The cord of a hand starter leaves its housing through a hole in thin sheet, whose edge would soon cut it. The eyelet guides the cord there.

- Wall: flat painted steel, 0.91 mm thick, with a 9.6 mm hole; both sides can be reached during assembly.
- Cord: braided nylon, 4 mm, pulled with up to 250 N. Inside it arrives up to 13° off the hole's axis, and 36° off when fully pulled out. Outside, users pull up to 30° off.
- Handle: its stem, 13.5 mm wide with an 8.8 mm bore, is drawn against the outer end by up to 8 N and stops there, at every rewind.
- Life: 10,000 pulls outdoors, with dust on the cord.
- Quantity: 200,000 a year.

Wear and the cord's bending decide the shape. The bore is 5.5 mm, which lets a 4 mm cord run freely, and no sharp edge is left on its path: the inner end is a full round bead of 2.1 mm radius, the outer end a lip of 1.5 mm radius. At 36° the cord presses on the bead with 2 × 250 × sin 18° = 155 N.

The eyelet is C10C steel, cold headed from wire, pierced, tumbled smooth and given a black finish. Its barrel fills the 9.6 mm hole. The bead, 13.9 mm across, bears on the inside of the wall. The lip is rolled over outside to 11.5 mm, a stretch of 20% that soft steel takes without cracking, and it needs no further fastener. The same round lip is the seat for the handle's stem.

The part in CadQuery (millimetres):

```python
"""Eyelet. Its headed bead lies on the inside of the wall, at z = 0; the lip of its barrel is rolled over outside."""

import cadquery as cq

SHEET = 0.91
EYE_BORE, EYE_BEAD = 5.5, 2.1
EYE_HOLE, EYE_FLARE = 9.6, 1.5

bore = EYE_BORE / 2
eyelet = (
    cq.Workplane("XZ")
    .moveTo(bore, 0)
    .threePointArc((bore + EYE_BEAD, -EYE_BEAD), (bore + 2 * EYE_BEAD, 0))
    .lineTo(EYE_HOLE / 2, 0)
    .lineTo(EYE_HOLE / 2, SHEET)
    .lineTo(bore + 2 * EYE_FLARE, SHEET)
    .threePointArc((bore + EYE_FLARE, SHEET + EYE_FLARE), (bore, SHEET))
    .close()
    .revolve(360, (0, 0, 0), (0, 1, 0))
)

result = eyelet
```
